This part closes one end of an outdoor robot's welded aluminium hull and carries the bumper and the operator's fittings. 200 a year.

Datum: x outward from the hull's middle, y across, z up from its underside.
- The hull's sides end at x 270, outer faces at y ±170. The floor's edge runs from (273, ±163) to (311, ±112), then straight across at x 312. The hull is 268 high.
- Bumper: four M6 screws at y ±28 and ±84, z 46; three 4 mm leads pass at y 0 and ±56, z 46, in rubber grommets for 7 mm holes.
- Service panel, 140 x 98, centred at z 150, with M4 screws at ±56 across and ±43 up. Hands reach in behind it.
- Rain visor: two 3.5 mm screws from inside, at y ±50, z 209, with bonded seals under their heads.
- On the slanting corners: a 22 mm stop button (-y, z 200) and a 30 mm charging socket (+y, z 213).
- Load: 250 N down on the bumper at y 228, 25 mm ahead of the wall.
- Rain must not enter at the screws.

The floor's edge sets three flats, so I fold them from one sheet instead of welding three: two bends of about 37 degrees, 4 mm inside radius. 5052 folds and welds well. The sheet is 3.04 mm thick and wraps round the floor, with its end face at x 315.

The bumper's load makes 250 N x 0.228 m = 57 N m, which its outer screws take over 168 mm as about 340 N each, plus their share of the weight. An M6 thread in this sheet would have only three turns. I cut 8.7 mm holes for closed-end clinch nuts, which give full threads and keep rain out; the panel's M4 nuts get 5.4 mm holes. The visor's screws pass through plain 3.8 mm holes, which the seals under their heads close.

The service opening is 124 x 72 mm. That leaves about 4 mm of metal between it and the panel's nut holes. Button and socket sit in 22.3 and 30.3 mm holes on the corner flats, which are about 70 mm wide.

The clinch nuts' holes are drilled; the others are laser-cut in the flat. Edges that hands meet are broken by 0.3 mm, and the part is powder coated after welding.

The model, in CadQuery:

```python
"""Hull nose."""

import math

import cadquery as cq

WALL = 3.04
BEND_RADIUS = 4
EDGE_BREAK = 0.3  # brushed onto the cut edges of large sheet pieces that a hand meets; small ones are tumbled

CLEARANCE, HULL_H = 85, 268
HULL_X, HULL_Y, HULL_SIDE_X, HULL_END_Y = 315, 170, 270, 112
LEAD_HOLE = 7
PANEL_W = 140
PANEL_H = 98
PANEL_Z = 150
PANEL_SCREWS = [(u, v) for u in (-56, 56) for v in (-43, 43)]
VISOR_H = 14
VISOR_Z = 203
VISOR_SCREW = 50
STOP_Z, SOCKET_Z = 200, 213
BUTTON_HOLE = 22.3
SOCKET_HOLE = 30.3
CLINCH_HOLE = {4: 5.4, 6: 8.7}
BUMPER_SCREWS, BUMPER_SCREW_Z = (-84, -28, 28, 84), 131
BUMPER_LEADS = (-56, 0, 56)  # of the two ground sensors, and between them the safety edge's

# The inside of the cut corner on the +y side, and its outward normal
x0, y0 = HULL_SIDE_X, HULL_Y - WALL
x1, y1 = HULL_X - WALL, HULL_END_Y - 1
corner_length = math.hypot(x1 - x0, y0 - y1)
nx, ny = (y0 - y1) / corner_length, (x1 - x0) / corner_length

end_plane = cq.Workplane("YZ", origin=(HULL_X - WALL, 0, 0))


def end_holes(d, spots):
    return end_plane.pushPoints(spots).circle(d / 2).extrude(WALL)


def corner_hole(d, way, z):
    """A hole through a cut corner of the hull's +x end."""
    origin = ((x0 + x1) / 2 + nx * WALL, way * ((y0 + y1) / 2 + ny * WALL), z)
    plane = cq.Plane(origin=origin, xDir=(0, 0, 1), normal=(nx, way * ny, 0))
    return cq.Workplane(plane).circle(d / 2).extrude(-WALL)


def is_cut_edge(edge):
    """Leaves out the edges across the sheet's thickness and the tangent lines of the bends."""
    across = abs(edge.Length() - WALL) < 0.01
    bend_line = edge.Length() > HULL_H - 1 and abs(edge.Center().y) < HULL_END_Y + 10
    return not across and not bend_line


# Bent sheet
outer_y = y1 + WALL * ny / (1 + nx)
nose = (
    cq.Workplane("XY")
    .polyline([
        (x0, y0),
        (x1, y1),
        (x1, -y1),
        (x0, -y0),
        (x0 + nx * WALL, -y0 - ny * WALL),
        (HULL_X, -outer_y),
        (HULL_X, outer_y),
        (x0 + nx * WALL, y0 + ny * WALL),
    ])
    .close()
    .extrude(HULL_H)
)
nose = nose.edges("|Z and >>X[-2]").fillet(BEND_RADIUS)
nose = nose.edges("|Z and >X").fillet(BEND_RADIUS + WALL)

# Panel window
window = (
    end_plane.center(0, PANEL_Z)
    .rect(PANEL_W - 16, PANEL_H - 26)
    .extrude(WALL)
    .edges("|X")
    .fillet(6)
)
nose = nose.cut(window)

# Round holes stay square
nose = nose.edges().filter(is_cut_edge).chamfer(EDGE_BREAK)

nose = (
    nose
    .cut(end_holes(CLINCH_HOLE[6], [(y, BUMPER_SCREW_Z - CLEARANCE) for y in BUMPER_SCREWS]))
    .cut(end_holes(LEAD_HOLE, [(y, BUMPER_SCREW_Z - CLEARANCE) for y in BUMPER_LEADS]))  # bumper leads
    .cut(end_holes(CLINCH_HOLE[4], [(y, PANEL_Z + z) for y, z in PANEL_SCREWS]))
    .cut(end_holes(3.8, [(y, VISOR_Z + VISOR_H / 2 - 1) for y in (-VISOR_SCREW, VISOR_SCREW)]))
    .cut(corner_hole(BUTTON_HOLE, -1, STOP_Z))
    .cut(corner_hole(SOCKET_HOLE, 1, SOCKET_Z))
)

result = nose
```
